- Closes the strain wave gear in a robot's wrist joint and holds the outer bearing of its input shaft.
- Datum: the outer face of the gear's toothed ring; heights outward.
- Ring: 70 mm across, in a 70 mm bore; twelve M3 screws on a 62 mm circle pass through cap and ring into the carrier behind.
- Inside: the gear's turning plug reaches radius 24.2 mm, and its hub of radius 10.5 mm reaches height 4.7. Round the plug, the rim of the gear's flexing cup ends level with the datum; it reaches radius 25.2 mm, and a little more where the plug bulges it. It moves against the cap.
- Bearing: 10 × 19 × 5, sealed on both sides, from height 6.5 to 11.5, with a 0.3 mm shim outside it. Its outer ring must slide in.
- Outside: a turning belt pulley starts at height 15.1; its nose, 12.6 mm across, reaches in to the bearing.
- Load: about 150 N across the bearing, from the belt.
- Must keep the grease in.
- 600 a year.

There are only 15 mm between the gear and the pulley, so the cap is a shallow dome, turned from 6061-T6.

Its flange is 4 mm thick and fits the 70 mm bore, which centres the bearing on the gear. The dome begins at radius 27 mm, just inside the M3 heads, and its 25 mm inner radius clears the turning plug. It doesn't clear the cup's rim: a flat flange overlaps the rim by 0.2 mm with no gap in height, and rubs on it. So the flange's inner face has a recess 53 mm across and 1 mm deep, which leaves 1.3 mm round the rim for its bulge. The roof starts 5.5 mm up, 0.8 mm above the hub, and is 3 mm thick.

A boss in the middle carries the bearing in a 19 mm bore. A lip at its outer end stops the shim and leaves a 16 mm hole for the pulley's nose. The boss ends at 13.5 mm, 1.6 mm short of the pulley.

The bearing is already tight on its shaft. A sliding seat here means that no force passes through its balls when the cap goes on. Its seals keep the grease from the hole in the middle, and liquid sealant under the flange closes the joint with the ring.

CAD program (build123d, mm):

```python
"""J5 cap. Heights run outward along z from the middle of the wrist; the brief's datum is at z = 78.5, SPLINE_TOP."""

import math
from collections import namedtuple
from build123d import *

X, Y, Z = Vector(1, 0, 0), Vector(0, 1, 0), Vector(0, 0, 1)
LEAD_IN = 0.5
SHIM = 0.3  # as drawn; 0.1 to 0.5 is chosen at assembly
REAM_ROOM = 0.6  # the drill goes so much deeper than the reamer
CLEARANCE = {3: 3.4, 4: 4.5, 5: 5.5, 6: 6.6, 8: 9, 10: 11, 12: 13.5, 14: 15.5}
COUNTERBORE = {3: 6.5, 4: 8, 5: 10, 6: 11, 8: 15, 10: 18, 14: 24}


def facing(point, way):
    """The plane through a point that looks the given way."""
    way = Vector(way).normalized()
    return Plane(point, x_dir=Y if abs(way.X) > 0.9 else X - way * way.X, z_dir=way)


def polar(r, angle):
    return r * math.cos(math.radians(angle)), r * math.sin(math.radians(angle))


def circle_of(centre, way, diameter, count, start=0.0):
    """The points of a bolt circle."""
    plane = facing(centre, way)
    return [plane.from_local_coords(polar(diameter / 2, start + 360 * k / count)) for k in range(count)]


def moved(points, by):
    return [Vector(p) + Vector(by) for p in points]


def section_of(profile):
    """A face from points (u, v), or (u, v, radius) where the corner is rounded."""
    with BuildSketch() as sketch:
        Polygon(*[p[:2] for p in profile], align=None)
        for u, v, r in (p for p in profile if len(p) == 3):
            fillet(sketch.vertices().sort_by_distance((u, v, 0))[0], r)
    return sketch.sketch.face()


def turned(profile, plane=Plane.XY):
    """A profile (radius, height) revolved about the plane's normal."""
    return plane.location * Solid.revolve(Plane.XZ * section_of(profile), 360, Axis.Z)


def cut(*solids):
    add(list(solids), mode=Mode.SUBTRACT)


Bore = namedtuple("Bore", "name plane d height core fit island", defaults=(0, False, 0))  # core: as cast; fit: H7, with a lead-in
Holes = namedtuple("Holes", "name points way d depth kind pitch counterbore sunk point", defaults=("drill", 0, 0, 0, 0))  # point: the angle of a conical floor


def clear(name, points, way, size, depth, sunk=0):
    """Clearance holes for screws of that size, counterbored so deep."""
    return Holes(name, moved(points, (0, 0, 0)), Vector(way).normalized(), CLEARANCE[size], depth, "drill", 0, COUNTERBORE[size] if sunk else 0, sunk)


def core_hole(holes):
    """Diameter and depth of the drill under a thread."""
    return round((holes.d - holes.pitch) * 10 + 0.01) / 10, holes.depth + 2 * holes.pitch


def tools_of(feature):
    """What a feature takes away."""
    f = feature
    if isinstance(f, Bore):
        r, inner = f.d / 2, f.island / 2
        mouth = [(r, f.height - LEAD_IN), (r + LEAD_IN, f.height)] if f.fit else [(r, f.height)]
        return [turned([(inner, 0), (r, 0), *mouth, (inner, f.height)], f.plane)]
    profile = [(f.d / 2, 0), (f.d / 2, -f.depth), (0, -f.depth), (0, 0)]
    if f.kind in ("tap", "ream"):
        d, depth = core_hole(f) if f.pitch else (f.d - 0.25, f.depth + REAM_ROOM)
        profile[2:3] = [(d / 2, -f.depth), (d / 2, -depth), (0, -depth)]
    if f.point:
        profile[2] = (0, -f.depth - f.d / 2 / math.tan(math.radians(f.point / 2)))
    if f.sunk:
        profile[:1] = [(f.counterbore / 2, 0), (f.counterbore / 2, -f.sunk), (f.d / 2, -f.sunk)]
    hole = turned(profile)
    return [facing(p, f.way).location * hole for p in f.points]


def machine(features):
    """Cuts the faces and bores one by one, then all holes."""
    for feature in features:
        if not isinstance(feature, Holes):
            cut(*tools_of(feature))
    holes = [tool for feature in features if isinstance(feature, Holes) for tool in tools_of(feature)]
    if holes:
        cut(*holes)


def chamfered(profile, *spots, size=LEAD_IN):
    """A turned profile with the corners of those numbers chamfered."""
    out = []
    for k, p in enumerate(profile):
        ways = [(Vector(q[:2]) - Vector(p[:2])).normalized() * size for q in (profile[k - 1], profile[(k + 1) % len(profile)])]
        out += [(round(p[0] + w.X, 4), round(p[1] + w.Y, 4)) for w in ways] if k in spots else [p]
    return out


SPLINE_SEAT = 71
SPLINE_T = 7.5
SPLINE_TOP = SPLINE_SEAT + SPLINE_T
CAP_BEARING = 85
CAP_SEAT_R = 19 / 2
SPLINE_BOLTS = circle_of((0, 0, SPLINE_SEAT), Z, 62, 12, 15)
# The flange's inner face is recessed, clear of the cup's moving rim
J5_CAP = chamfered([(26.5, SPLINE_TOP), (34.98, SPLINE_TOP), (34.98, SPLINE_TOP + 4), (27, SPLINE_TOP + 4), (27, 87), (14, 87), (14, CAP_BEARING + 7), (8, CAP_BEARING + 7),
                    (8, CAP_BEARING + 5 + SHIM), (CAP_SEAT_R, CAP_BEARING + 5 + SHIM), (CAP_SEAT_R, 84), (25, 84),
                    (25, SPLINE_TOP + 1), (26.5, SPLINE_TOP + 1)], 1, 4, 6, 10)
J5_CAP_HOLES = [clear("spline screws", moved(SPLINE_BOLTS, Z * (SPLINE_T + 4)), Z, 3, 4)]
profile = J5_CAP
features = J5_CAP_HOLES

with BuildPart() as piece:
    add(turned(profile))
    machine(features)

result = piece.part
```
